- Lid of a sheet-metal box for a circuit board, on the rear of a robot's column.
- Box: 310 x 140 mm outside, open to the rear; rim 134 mm from its back.
- Foam strip 12 x 6 mm lies between lid and rim and is to be squeezed to 4 mm.
- Blind M5 nuts sit in the box's two long sides, 110 mm either side of the middle, 124 mm from the back.
- IP65: dust and hose water.
- Opened only to reach the board.
- Needed: 400 a year.

To keep water out, the face over the seal has no holes at all. The screws go in from the sides instead, through two flanges folded along the long edges.

With the foam at 4 mm, the lid's inner face lies 138 mm from the box's back, so the four Ø5.5 holes sit 14 mm from that face. Putting in the screws therefore also sets the squeeze. The flanges make the lid about 25 mm deep, enough to cover the nuts with metal to spare.

Between the flanges there are 141 mm, which leaves 0.5 mm on each side of the box. The coats on lid and box, about 0.08 mm each, take 0.16 mm of it. That leaves 0.68 mm over both sides, enough even if lid and box are each 0.3 mm out, which is about how much folded widths vary. With 0.2 mm on each side the coats would leave only 0.08 mm in all, and some lids wouldn't go on. At the short ends the plate simply overhangs by 2 mm. Flanges there would add two folds and corners to close, and the foam already seals those edges.

The material is DC01 sheet, 2.28 mm thick, laser cut, folded twice and powder-coated.

The model, in FreeCAD:

```python
"""Board box lid. z = 0 is its outer face, 140.28 mm from the box's back; z runs toward that back."""

import math
import FreeCAD as App
import Part
from FreeCAD import Vector

CLEARANCE = {3: 3.4, 5: 5.5, 6: 6.6, 8: 9, 10: 11, 12: 13.5, 16: 17.5, 24: 26}
SHEET = 2.28
BEND_RADIUS = 2.5
FOLD = BEND_RADIUS + SHEET
LID_SCREW_BACK = 14
LID_OVERHANG = 2


def lid_screws_along(size):
    return -size[0] / 2 + 45, size[0] / 2 - 45


BOARD_BOX_SIZE = (310, 140, 138)

x = BOARD_BOX_SIZE[0] / 2 + LID_OVERHANG
y = BOARD_BOX_SIZE[1] / 2 + SHEET + 0.5 - FOLD  # 0.5 of play on each side of the box, before coating
top = FOLD + 20


def point(across, z):
    return Vector(-x, across, z)


def line(a, b):
    return Part.LineSegment(point(*a), point(*b)).toShape()


def bend(side, radius):
    """Quarter circle from the plate to the flange on the given side (-1 or 1)."""
    middle = radius * math.sqrt(0.5)
    return Part.Arc(
        point(side * y, FOLD - radius),
        point(side * (y + middle), FOLD - middle),
        point(side * (y + radius), FOLD),
    ).toShape()


# Folded section, extruded along x
outer, inner = y + FOLD, y + BEND_RADIUS
section = Part.Wire([
    line((-y, 0), (y, 0)),
    bend(1, FOLD),
    line((outer, FOLD), (outer, top)),
    line((outer, top), (inner, top)),
    line((inner, top), (inner, FOLD)),
    bend(1, BEND_RADIUS),
    line((y, SHEET), (-y, SHEET)),
    bend(-1, BEND_RADIUS),
    line((-inner, FOLD), (-inner, top)),
    line((-inner, top), (-outer, top)),
    line((-outer, top), (-outer, FOLD)),
    bend(-1, FOLD),
])
part = Part.Face(section).extrude(Vector(2 * x, 0, 0))

# Rounded flange corners
corners = [
    e for e in part.Edges
    if abs(abs(e.CenterOfMass.x) - x) < 1e-4 and abs(e.CenterOfMass.z - top) < 1e-4
]
part = part.makeFillet(4, corners)

# Screw holes through both flanges
for place in lid_screws_along(BOARD_BOX_SIZE):
    part = part.cut(Part.makeCylinder(
        CLEARANCE[5] / 2,
        2 * outer + 2,
        Vector(place, -outer - 1, LID_SCREW_BACK + SHEET),
        Vector(0, 1, 0),
    ))

result = part
Part.show(result)
```
